This plate closes the top or bottom of a brazed aluminium heater core, backs the outermost fin and keeps the two headers apart while the core is built. Measured from the core's middle, the header faces stand 105.5 mm to each side; the headers are 6 mm deep, with a 2.4 mm radius on the near edge, and their ends are level with the fin's outer face. The fin is 208 mm long, 26 mm front to back and 5 mm high, and a tube lies beyond it. Foam is stuck to the outside, and the case wall is 4.5 mm from the fin. The core is tested at 2 bar and brazed at about 600 C under a clamping frame. We need 60,000 a year.

The plate has to locate two headers without any added piece, so the locating features come out of the sheet itself. It is 1 mm 3003 brazing sheet, lanced and blanked in one press tool, and its filler joins it to the fin and headers.

At 26 x 220 mm it covers the fin and reaches 4.5 mm over each header, past the edge radius and onto the flat. Near each end a tab 10 mm wide is bent inward. The tabs' outer faces are 211 mm apart and stop the headers. Their inner faces leave just under 0.5 mm at each end of the fin, so they also keep it in. They stand 4 mm above the plate, 1 mm short of the first tube. The corners have a 1 mm radius.

The model, in FreeCAD:

```python
"""Side plate."""

import FreeCAD as App
import Part
from FreeCAD import Vector

SPAN, CORE_D = 211, 26  # between the headers; along the air's way
SIDE_T, SIDE_LAP, SIDE_R = 1, 4.5, 1
SIDE_TAB_W, SIDE_TAB_L = 10, 4.5
SIDE_L = SPAN + 2 * SIDE_LAP
SIDE_TAB_AT = (SPAN - SIDE_T - SIDE_TAB_L) / 2

plate = Part.makeBox(CORE_D, SIDE_L, SIDE_T, Vector(-CORE_D / 2, -SIDE_L / 2, 0))
corners = [e for e in plate.Edges if abs(e.tangentAt(e.FirstParameter).z) > 0.99]
plate = plate.makeFillet(SIDE_R, corners)
windows = [
    Part.makeBox(
        SIDE_TAB_W,
        SIDE_TAB_L,
        SIDE_T + 2,
        Vector(-SIDE_TAB_W / 2, y - SIDE_TAB_L / 2, -1),
    )
    for y in (-SIDE_TAB_AT, SIDE_TAB_AT)
]
plate = plate.cut(windows)

# A lanced tab at each end stops the header, locates the plate and keeps the outer fin in
tabs = [
    Part.makeBox(
        SIDE_TAB_W,
        SIDE_T,
        SIDE_TAB_L,
        Vector(-SIDE_TAB_W / 2, y - SIDE_T / 2, SIDE_T / 2),
    )
    for y in (-(SPAN - SIDE_T) / 2, (SPAN - SIDE_T) / 2)
]

result = plate.multiFuse(tabs).removeSplitter()
Part.show(result)
```
